In a sweeper a roller throws litter up a chute and through two mouths into its bins. This part is the chute's lower wall.

Measure from the mouths' lower edge, at the front of the upright plate they are cut in.
- The part starts level with that edge, so that nothing catches.
- It ends at the roller's hood, 155 mm ahead and 184 mm down.
- The chute's side walls are 508 mm apart.
- A V-shaped splitter stands on the part between the mouths and reaches 26 mm ahead of the plate. It needs a level seat.
- The chute's ceiling is 80 mm above the datum. Drink cans of 66 mm must pass.

Wet grit and stones strike the part at up to 7 m/s, and litter that falls short must slide back to the roller. 200 a year.

One bend in the sheet would give the splitter a level seat, but right across the chute, and litter that stops on those 26 mm or more would stay there. So the sheet runs straight from the mouths to the hood. It slopes at 50° all the way, and what falls short slides back to the roller.

The splitter gets its level seat from a foot of its own section, a V of 2 mm sheet, 52 mm wide at the plate. The foot's top is level with the mouths' edge, and its underside is cut to the slope, 29 mm deep at the tip. The splitter covers it, so no litter can lie on it.

The sheet's upper edge lies 80 mm under the ceiling, which leaves 14 mm over a can. The sheet's thickness is on the underside, so the face that litter meets is flush with the mouths' edge. At this slope a square-cut end reaches 1.5 mm further back below than above, so the sheet starts 1.6 mm ahead of the plate, and the weld fills the groove.

I use 2 mm S235. It takes stones without holing and welds easily to the side walls along both ends. The blank is laser-cut 508 mm wide to fit between them and stays flat. The foot is folded once to a 2.5 mm inner radius and welded on, and all is powder coated after the chute is welded. It has no holes or slots where wet leaves could hang.

CAD program (CadQuery, mm):

```python
"""Chute floor. The mouths' lower edge, at the front of their plate, lies at y = -251, z = 512; -y is ahead, +z is up, and x = 0 is midway between the side walls."""

import math
import cadquery as cq

T = 2  # sheet thickness
BEND_R = 2.5  # inner radius
TUNNEL_HALF = 254
MOUTH_Y = -251
MOUTH_Z = (512, 592)

path = [(MOUTH_Y - 1.6, MOUTH_Z[0]), (-406, 328.3)]  # its square ends just clear the mouths' plate and the hood
foot = [(-26, MOUTH_Y - 1.5), (0, MOUTH_Y - 27.5), (26, MOUTH_Y - 1.5)]  # the splitter's own section, seen from above

# the splitter's level seat, its legs at 45 degrees
c = math.sqrt(0.5)
outer_r = BEND_R + T
bend_y = foot[1][1] + outer_r / c  # centre of the bend
seat = (
    cq.Workplane("XY", origin=(0, 0, MOUTH_Z[0]))
    .moveTo(*foot[0])
    .lineTo(-outer_r * c, bend_y - outer_r * c)
    .threePointArc((0, bend_y - outer_r), (outer_r * c, bend_y - outer_r * c))
    .lineTo(*foot[2])
    .lineTo(foot[2][0] - T * c, foot[2][1] + T * c)
    .lineTo(BEND_R * c, bend_y - BEND_R * c)
    .threePointArc((0, bend_y - BEND_R), (-BEND_R * c, bend_y - BEND_R * c))
    .lineTo(foot[0][0] + T * c, foot[0][1] + T * c)
    .close()
    .extrude(-40)
)

# cut to the slope
above = (
    cq.Workplane("YZ")
    .polyline([path[0], (path[1][0], MOUTH_Z[0]), path[1]])
    .close()
    .extrude(TUNNEL_HALF, both=True)
)
seat = seat.intersect(above)

# the sloping sheet, below the path
(y0, z0), (y1, z1) = path
length = math.dist(*path)
dy, dz = T * (z0 - z1) / length, T * (y1 - y0) / length
wall = (
    cq.Workplane("YZ")
    .polyline(path + [(y1 + dy, z1 + dz), (y0 + dy, z0 + dz)])
    .close()
    .extrude(TUNNEL_HALF, both=True)
    .union(seat)
)

result = wall
```
